Each rod joint on our robot arm has two taper roller bearings whose preload is set by a cap. The cap's spigot, 35 mm in diameter, presses on the outer bearing, and its 54 mm flange is drawn to the boss by six M3 screws on a 44 mm circle, at 0, 45, 90, 180, 225 and 270 degrees.

With the spigot resting on the bearing, about 1.02 mm stays open under the flange, but bearing pairs vary in length by up to 0.4. Design the piece that fills this gap, so that a fitter can bring each joint to 0.02 mm of preload after measuring. It must not squash over the years, and grease must stay in. There are four joints per robot, so 1,200 a year.

The gap differs at every joint, so the piece must be easy to thin by hundredths. A single steel ring does that on a surface grinder; a stack of foils would give more faces to leak and settle.

I cut it by laser from C45 sheet. It needs no tool, and the steel does not creep under the screws as a soft gasket would. Finished, it is nominally 1 mm thick, 0.02 less than the open gap, and that difference is the preload. The sheet starts thicker, to cover long bearing pairs.

The ring is 54 mm outside, flush with the cap. Its 35.2 mm bore passes the spigot with 0.1 all round. Six 3.4 mm holes follow the screws and leave 2.7 mm of metal to the bore, so the ring stays in one piece and cannot shift. Liquid gasket on its faces keeps the grease in.

The part in build123d (millimetres):

```python
"""Small shim."""

import math
from types import SimpleNamespace as Sizes
from build123d import *

def polar(r, angle, about=(0, 0)):
    return (about[0] + r * math.cos(math.radians(angle)), about[1] + r * math.sin(math.radians(angle)))


CLEARANCE = {3: 3.4, 4: 4.5, 5: 5.5, 6: 6.6, 8: 9, 10: 11, 12: 13.5}
SMALL = Sizes(boss=54, bore=15, outside=35, width=11.75, cup=10, cone=11, abutment=29, cage=2, seat=21, press=0.04, seal=(20, 30, 5), cap=54, crown=29, cap_high=14, room=24,
              screw=3, screw_r=22, relief=0, washer=22, end_screw=6, spacer=21, rollers=14, roller=4.7, race=13.6)
SHIM = 1
CAP_SCREW_ANGLES = (0, 45, 90, 180, 225, 270)


def hub(centre, r):
    """An outline's arc about a given centre; other entries are corners (x, y, radius)."""
    return (*centre, r, "centre")


def tangents(arcs):
    """The straight from each arc (centre, radius; negative for a hollow) to the next: its start, end and direction."""
    lines = []
    for (a, ra), (b, rb) in zip(arcs, arcs[1:] + arcs[:1]):
        angle = math.atan2(b.Y - a.Y, b.X - a.X) - math.asin((rb - ra) / (b - a).length)
        way, out = Vector(math.cos(angle), math.sin(angle)), Vector(math.sin(angle), -math.cos(angle))
        lines.append((a + out * ra, b + out * rb, way))
    return lines


def outline(corners, inset=0.0, z=0.0):
    """The closed anticlockwise outline through corners and hubs, moved inward by inset."""
    if len(corners) == 1:
        return Wire.make_circle(corners[0][2] - inset, Plane((*corners[0][:2], z)))
    ways = [way for _, _, way in tangents([(Vector(c[0], c[1]), c[2] if len(c) > 3 else 0) for c in corners])]
    arcs = []
    for corner, before, after in zip(corners, ways[-1:] + ways, ways):
        centre, r = Vector(corner[0], corner[1], z), corner[2] - inset
        if len(corner) == 3:
            hand = math.copysign(1, before.cross(after).Z)
            r = hand * max(corner[2] - hand * inset, 0.5) if corner[2] else 0
            centre += Vector(-before.Y - after.Y, before.X + after.X) * ((r + inset) / (1 + before.dot(after)))
        arcs.append((centre, r))
    lines, edges = tangents(arcs), []
    for (_, r), before, (start, end, _) in zip(arcs, lines[-1:] + lines, lines):
        if r:
            edges.append(Edge.make_tangent_arc(before[1], before[2], start))
        edges.append(Edge.make_line(start, end))
    return Wire(edges)


def cap_holes(size, turn=0):
    return [polar(size.screw_r, turn + a) for a in CAP_SCREW_ANGLES]


def shim_holes(size):
    return [(size.outside + 0.2, [(0, 0)]), (CLEARANCE[size.screw], cap_holes(size))]


corners = [hub((0, 0), SMALL.cap / 2)]
thick = SHIM
holes = shim_holes(SMALL)
windows = ()

with BuildPart() as sheet:
    with BuildSketch():
        add(Face(outline(corners)))
        for window in windows:
            add(Face(outline(window)), mode=Mode.SUBTRACT)
        for d, points in holes:
            with Locations(*points):
                Circle(d / 2, mode=Mode.SUBTRACT)
    extrude(amount=thick)

result = sheet.part
```
